- Six of the stator's 18 slots hold coil sides of two different phases. This part keeps the two apart inside the slot.
- Lined slot, as radii from the motor axis: free from 28.85 to 35.44 mm, 6.8 mm across at its widest near radius 32, with a round floor.
- Each coil side has 32 turns of 0.6 mm wire. One lies nearer the bore, the other on the floor.
- The slot's lining is 49 mm long.
- It goes in between the two coil sides during winding.
- Full voltage between phases from an amplifier on 200 V mains; up to 140 °C; varnished later.
- 36,000 a year.

Both coil sides have the same number of turns, so the divider should split the slot evenly. A strip bowed toward the bore does that: with its crest at radius 31.5 mm it leaves about 18 mm² on each side, for 32 x 0.283 = 9 mm² of copper.

I bend it to an inside radius of 6 mm over 64 degrees. Its edges then come within 0.1 mm of the lining, too little for a 0.6 mm wire to slip past.

It is cut from 0.25 mm PET laminate of class F on a steel-rule die, then curved hot over a form. The length is 49 mm, the same as the lining, so the phases stay apart until the wires have left the slot.

The model, in build123d:

```python
"""Slot separator.

Drawn about the axis of its bend, with z along the slot and z = 0 at mid-length. In the motor this axis lies 37.75 mm from the motor axis, and the crest, 32 degrees round from x, faces the bore.
"""

from build123d import *

SHEET, FULL_SHEETS, END_SHEETS = 0.5, 82, 4
FILM = 0.25
LINER_PAST = 2
SEPARATOR_R = 6
SEPARATOR_ARC = 64
STACK = (FULL_SHEETS + 2 * END_SHEETS) * SHEET
LINER_LENGTH = STACK + 2 * LINER_PAST


def outline(corners, plane=Plane.XY):
    """A sketch through corners; a third number rounds that corner."""
    with BuildSketch(plane) as sketch:
        with BuildLine():
            Polyline(*[c[:2] for c in corners], close=True)
        make_face()
        for x, y, radius in [c for c in corners if len(c) == 3]:
            fillet(sketch.vertices().sort_by_distance((x, y, 0))[0], radius)
    return sketch.sketch


def section(*corners):
    """Half of a round piece's section, as (radius, z)."""
    return outline(corners, Plane.XZ)


radius = SEPARATOR_R
arc = SEPARATOR_ARC
length = LINER_LENGTH

with BuildPart() as film:
    revolve(section((radius, -length / 2), (radius + FILM, -length / 2), (radius + FILM, length / 2), (radius, length / 2)), Axis.Z, arc)

result = film.part
```
